- Joins one landing leg to the underside of a drone's centre box.
- Datum: where the leg's axis meets the underside of the bottom plate. The leg leans outward by 20 degrees from upright.
- Leg: carbon tube, 16 mm outside; its top end stops 7.1 mm down the axis.
- Plate: 2 mm sheet with 2.7 mm holes 23.5 mm outward and 14.5 mm to each side, and one 14 mm inward on the centre line.
- A separate half-round cap closes on the leg's outer side from 17.5 to 35 mm down, with 2.7 mm holes 11 mm to each side of the axis, 26.25 mm down.
- Hard landing: 117 N upward at the foot, 100 mm outward of the datum.
- The leg must come out without unbolting this piece.
- 1,200 a year. Weight matters.

A landing pushes the foot up and tries to roll the bracket outward. I spread its base for that: two toes reach out under the plate, and a heel reaches in. Rolling about the toes' ends, 117 N × 74 mm over 40 mm pulls the heel's M2.5 screw with about 215 N, or 63 MPa.

The socket is a closed ring for its first 17 mm. Below that it is a half-round cradle with a tapped lug on each side for the cap. The leg slides in from below to a stop; the 16.15 mm bore lets it in easily, and the cap does the gripping. Above the stop, a 13 mm hole saves weight.

The part is milled from 6061-T6, with one set-up tilted by 20 degrees for the plate face and its screw holes. The toes are 5 mm thick, with level pads underneath for the screw heads.

The part in build123d (millimetres):

```python
"""Leg bracket. The origin is the datum; z runs up along the leg and x outward, so the plate's underside lies 20 degrees off the xy plane."""

from math import cos, radians, sin
from build123d import *

ARM_Z = 303  # the arms' axes above the floor
M25 = 2.5
M25_CLEAR = 2.7
CLAMP_GAP = 0.4  # between the two sides of every tube clamp
RING_PLAY = 0.15
LEAD_IN = 0.5
LEG_D = 16
LEG_L = 275
PLATE_T = 2
CLAMP_H = 17.5  # from the arms' axes down to the bottom plate's top
LEAN = 20
COLLAR_D = 19
LUG_Y = 11
LUG_D = 5
LUG_BACK = 6
BRACKET_L, RING_L, RING_R, ROOT_R = 35, 17, 5.5, 4.5
LEG_CAP_L = 17.5
BRACKET_WAY = 13  # lightens the socket above the tube's stop
TOE_X, TOE_Y, TOE_T, TOE_R, TOE_PAD = 23.5, 14.5, 5, 3.5, 20.5  # along the plate; the 12 mm toe screws stand 5 mm above the plate, one in a tapped block and one in a lock nut
HEEL_X, HEEL_Z, HEEL_END = -14, -2, -19
TEE_STOP_Z = 10
BUMPER_D = 18
BOTTOM_Z = ARM_Z - CLAMP_H - PLATE_T
SEAM = CLAMP_GAP / 2
SIN = sin(radians(LEAN))
COS = cos(radians(LEAN))
SKID_Z = BUMPER_D / 2
LEG_RUN = (BOTTOM_Z - SKID_Z) / COS  # along the leg, from the bottom plate to the skid's axis
LEG_STOP = LEG_RUN - TEE_STOP_Z - LEG_L
BRACKET_LUG_Z = LEG_CAP_L / 2 - BRACKET_L
LEVEL = Plane((0, 0, 0), x_dir=(COS, 0, -SIN), z_dir=(SIN, 0, COS))  # the horizontal, for a piece on a leg


def both_sides(points):
    return [(x, side * y) for x, y in points for side in (1, -1)]


def mirrored(corners):
    """Corners on +y, followed by their mirror images on the way back."""
    return [*corners, *((x, -y, r) for x, y, r in reversed(corners))]


def rounded(corners):
    """A polygon through (x, y, corner radius)."""
    with BuildSketch() as sketch:
        with BuildLine():
            Polyline([(x, y) for x, y, _ in corners], close=True)
        make_face()
        if sketch.faces()[0].normal_at().Z < 0:
            add(-sketch.faces()[0], mode=Mode.REPLACE)
        for x, y, r in corners:
            if r:
                fillet(sketch.vertices().sort_by_distance((x, y, 0))[0], r)
    return sketch.sketch


def bracket_ring():
    """The closed top of the socket, seen along the leg."""
    r = COLLAR_D / 2
    return rounded(mirrored([(-r, r, 0), (r, r, RING_R)]))


def toe_corners():
    """One toe, from the ring's side round the screw to the crotch."""
    x, r = TOE_X * COS - TOE_T / 2 * SIN + TOE_R, COLLAR_D / 2
    return [(r - 3, r, ROOT_R), (x - 2 * TOE_R, TOE_Y + TOE_R, TOE_R), (x, TOE_Y + TOE_R, TOE_R), (x, TOE_Y - TOE_R, TOE_R - 0.5),
            (x - 2 * TOE_R, TOE_Y - TOE_R, ROOT_R), (r, r - RING_R + 1, ROOT_R)]


def bracket_toes():
    r = COLLAR_D / 2
    return rounded(mirrored([(-r, r, 0), *toe_corners()]))


def bracket_foot():
    """The socket with its toes and its heel."""
    r = COLLAR_D / 2
    return rounded(mirrored([(HEEL_END, TOE_R, TOE_R - 0.5), (-r, TOE_R, ROOT_R), (-r, r, 0), *toe_corners()]))


GUSSET_Z = -TOE_PAD * SIN - TOE_T * COS

ring, toes, foot = bracket_ring(), bracket_toes(), bracket_foot()
with BuildPart() as bracket:
    for shape, z in ((toes, -RING_L), (foot, HEEL_Z)):
        with BuildSketch(Plane.XY.offset(z)):
            add(shape)
        extrude(amount=COLLAR_D - z)
    with BuildSketch(Plane.XZ):  # gussets under the toes, and level pads for their screws
        valley = TOE_PAD * COS - TOE_T * SIN
        Polygon((-COLLAR_D, GUSSET_Z), (-COLLAR_D, -BRACKET_L), (valley + TOE_X * COS, -BRACKET_L), (valley + TOE_X * COS, GUSSET_Z - TOE_X * SIN),
                (valley, GUSSET_Z), align=None)
    extrude(amount=2 * TOE_Y, both=True, mode=Mode.SUBTRACT)
    with BuildSketch(Plane.XY.offset(-RING_L)):
        add(ring)
    extrude(amount=RING_L)
    split(bisect_by=LEVEL, keep=Keep.BOTTOM)
    with BuildSketch(Plane.XY.offset(-BRACKET_L)):  # the half-round cradle, with a lug on each side for the cap's screws
        Circle(COLLAR_D / 2)
        split(bisect_by=Plane.YZ.offset(-SEAM), keep=Keep.BOTTOM)
    extrude(amount=BRACKET_L - RING_L)
    with BuildSketch(Plane.YZ.offset(-SEAM)):
        with Locations((0, BRACKET_LUG_Z)):
            SlotCenterToCenter(2 * LUG_Y, LUG_D)
    extrude(amount=SEAM - LUG_BACK)
    with Locations(Plane.XY.offset(-BRACKET_L).reverse()):
        CounterSinkHole((LEG_D + RING_PLAY) / 2, (LEG_D + RING_PLAY) / 2 + LEAD_IN, BRACKET_L - LEG_STOP, 90)
    Hole(BRACKET_WAY / 2)
    with Locations(Plane.YZ):
        with Locations((LUG_Y, BRACKET_LUG_Z), (-LUG_Y, BRACKET_LUG_Z)):
            Hole(M25 / 2)
    with Locations(LEVEL):
        with Locations(both_sides([(TOE_X, TOE_Y)])):
            Hole(M25_CLEAR / 2)
        with Locations((HEEL_X, 0)):
            Hole(M25 / 2)

result = bracket.part
```
